Design the clockwise propeller (seen from above) of a four-rotor toy drone, 200,000 a year. It must lift 0.39 N at about 5.4 mN m in hover and 0.55 N in a climb, at no more than 4,650 rpm.

Datum: the top of the drive sleeve, z = 0, on the rotor axis. The sleeve is 4.4 mm across there and 4.6 mm at z -12.4, with two flats 3.4 mm apart from z -3.9 up. It takes a 1.7 x 5 mm tapping screw from above, head 3.2 x 1.4 mm, in a hole 4.8 mm deep.

A fixed roof lies at z -12.9 and reaches 22 mm from the axis. The next rotors, of equal size, are 155.6 mm away. A guard's rim stands outside radius 88 mm.

It will hit walls and fingers. Assemblers must tell it from its anticlockwise partner; its arm carries one raised dot.

Lifting on little power calls for the widest disc that fits. At 145 mm across, neighbouring tips pass 10.6 mm apart, and the guard's rim is 15.5 mm away. Polypropylene is light and bends when it strikes something.

There are two blades. The chord is widest, 21 mm in plan, at 30 mm radius. The blade stands at about 26 degrees there and 12 degrees near the tip, because the tip meets the air faster. Most of it is 0.9 mm thick with blunt 0.75 mm edges, which fill in the mould and are kinder to fingers. The underside deepens into the hub, where bending is greatest.

The hub is 7.2 mm across and 15.4 mm long, and clears the roof by 0.5 mm. Flats 3.6 mm apart take the torque from the sleeve. The screw clamps a 1.1 mm floor, and its head lies sunk in a well. One pip under each blade matches the dot on the arm.

The part in build123d (millimetres):

```python
"""Propeller CW. The top of the drive sleeve, z = 0 in the brief, lies at z = 131.4 here."""

import math
from build123d import *

LEAD_IN = 0.3
PLAY = 0.2  # between mouldings
DRAFT = 1.0
CLEAR = 1.9
WELL = 3.6
HUB_D = 7.2
HUB_Z = (119, 134.4)
PROP_R = 72.5
BLADE = [
    (1.5, 2.2, 0.8, -2.6, 2.0, 1.3, 0.1),
    (8, 3.6, 0.4, -4.6, 3.6, 1.2, 0.4),
    (16, 3.9, 0.2, -8.4, 5.8, 1.05, 0.7),
    (23, 3.9, 0.1, -14, 8.7, 0.9, 1.2),
    (30, 3.9, 0.1, -18.5, 11.3, 0.9, 1.7),
    (38, 3.9, 0.1, -16, 8.9, 0.9, 1.5),
    (48, 3.8, 0.1, -13.6, 6.8, 0.9, 1.2),
    (57, 3.7, 0.1, -11.3, 5.0, 0.9, 0.9),
    (65, 3.6, 0.1, -9.2, 3.4, 0.9, 0.7),
    (70.5, 3.4, 0.1, -7.6, 2.3, 0.9, 0.5),
    (PROP_R - 0.2, 1, 0.4, -5.2, 1.6, 0.9, 0.2),
]
BLADE_LAND = 0.75
ROOT_BLEND = (9.5, 4)  # the underside flows into the hub: radius where it starts, and depth at the first section
PIP_D, PIP_H, PIP_PITCH = 1.3, 0.4, 2.4  # one pip on a clockwise propeller and its arm, two on the others
PIP_R = 13
SLEEVE_D, SLEEVE_FLATS = 4.6, 3.4
SLEEVE_SHOULDER, SLEEVE_TOP = 127.5, 131.4
HUB_FLOOR = SLEEVE_TOP + 1.1


def slope(angle):
    return math.tan(math.radians(angle))


def outline(half_x, half_y, r):
    face = Face(Wire.make_polygon([(half_x, half_y), (-half_x, half_y), (-half_x, -half_y), (half_x, -half_y)]))
    return face.fillet_2d(r, face.vertices()) if r else face


class Post(BasePartObject):
    """A boss, pin or cored hole of diameter d at z0; it widens by the draft toward z1."""

    def __init__(self, d, z0, z1, draft=0, mode=Mode.ADD):
        plane, grown = Plane((0, 0, z0), (1, 0, 0), (0, 0, z1 - z0)), abs(z1 - z0) * slope(draft)
        solid = Solid.make_cone(d / 2, d / 2 + grown, abs(z1 - z0), plane) if draft else Solid.make_cylinder(d / 2, abs(z1 - z0), plane)
        super().__init__(solid, mode=mode)


class Pad(BasePartObject):
    """A rib, pad or pocket with that outline at z0 and corners of radius r; it widens by the draft toward z1."""

    def __init__(self, x0, x1, y0, y1, z0, z1, draft=0, r=0, mode=Mode.ADD):
        base, tip, grown = (z1, z0, abs(z1 - z0) * slope(draft)) if draft > 0 else (z0, z1, 0)
        face, way = outline(abs(x1 - x0) / 2 + grown, abs(y1 - y0) / 2 + grown, r and r + grown), (0, 0, abs(z1 - z0))
        solid = Solid.extrude_taper(face, way, abs(draft)) if draft else Solid.extrude(face, way)
        super().__init__(solid.transform_shape(Plane(((x0 + x1) / 2, (y0 + y1) / 2, base), (1, 0, 0), (0, 0, tip - base)).reverse_transform), mode=mode)


def fair(rows, u):
    """The row at any place u, on the cubic spline that the rows control; the first and the last row only set its end slopes."""
    k = min(max(int(u), 0), len(rows) - 4)
    t = u - k
    weights = ((1 - t) ** 3, 3 * t ** 3 - 6 * t * t + 4, -3 * t ** 3 + 3 * t * t + 3 * t + 1, t ** 3)
    return [sum(w * v for w, v in zip(weights, column)) / 6 for column in zip(*rows[k:k + 4])]


def pip_places(count):
    return [(k - (count - 1) / 2) * PIP_PITCH for k in range(count)]


def blade_lines():
    """For each section of a blade on +x that turns anticlockwise: leading edge, middle and trailing edge of the upper face, and the thickness."""
    rows = [[2 * a - b for a, b in zip(BLADE[0], BLADE[1])], *BLADE, [2 * a - b for a, b in zip(BLADE[-1], BLADE[-2])]]
    lines = []
    for k in range(2 * len(BLADE) - 1):
        r, lead_y, lead_drop, trail_y, trail_drop, thick, camber = fair(rows, k / 2)
        lead, trail = Vector(r, lead_y, HUB_Z[1] - lead_drop), Vector(r, trail_y, HUB_Z[1] - trail_drop)
        up = Vector(1, 0, 0).cross(lead - trail).normalized()
        lines.append((lead, (lead + trail) / 2 + up * camber, trail, thick / up.Z))
    return lines


def blade():
    sections = []
    for lead, middle, trail, thick in blade_lines():
        blend = ROOT_BLEND[1] * (max(ROOT_BLEND[0] - lead.X, 0) / (ROOT_BLEND[0] - BLADE[0][0])) ** 2.5
        land = Vector(0, 0, BLADE_LAND + blend)
        back = Edge.make_three_point_arc(lead, middle, trail)
        face = Edge.make_three_point_arc(trail - land, middle - Vector(0, 0, thick + blend), lead - land)
        sections.append(Wire([back, Edge.make_line(trail, trail - land), face, Edge.make_line(lead - land, lead)]))
    return Solid.make_loft(sections)


def propeller_form(pips):
    """An anticlockwise propeller with that many pips under each blade."""
    middles = [middle - Vector(0, 0, thick) for _, middle, _, thick in blade_lines()]
    with BuildPart() as propeller:
        Post(HUB_D, HUB_Z[1], HUB_Z[0], -0.5)
        with PolarLocations(0, 2):
            add(blade())
            for shift in pip_places(pips):
                a, b = next(pair for pair in zip(middles, middles[1:]) if pair[1].X > PIP_R + shift)
                with Locations(a + (b - a) * ((PIP_R + shift - a.X) / (b.X - a.X))):
                    Post(PIP_D, -PIP_H - 0.1, 0.5)
        Post(SLEEVE_D + 0.15, HUB_Z[0], SLEEVE_TOP, -0.5, mode=Mode.SUBTRACT)
        Post(SLEEVE_D + 0.14, HUB_Z[0] + LEAD_IN, HUB_Z[0], 45, mode=Mode.SUBTRACT)
        for hand in (1, -1):  # the flats carry the torque, the screw only the lift
            Pad(-1.8, 1.8, hand * (SLEEVE_FLATS + PLAY) / 2, hand * 2.6, SLEEVE_SHOULDER + 0.2, SLEEVE_TOP, 0.6)
        Post(CLEAR, SLEEVE_TOP, HUB_FLOOR, mode=Mode.SUBTRACT)
        Post(WELL, HUB_FLOOR, HUB_Z[1], DRAFT, mode=Mode.SUBTRACT)
    return propeller.part


with BuildPart() as propeller:
    add(propeller_form(1))
    mirror(about=Plane.XZ, mode=Mode.REPLACE)

result = propeller.part
```
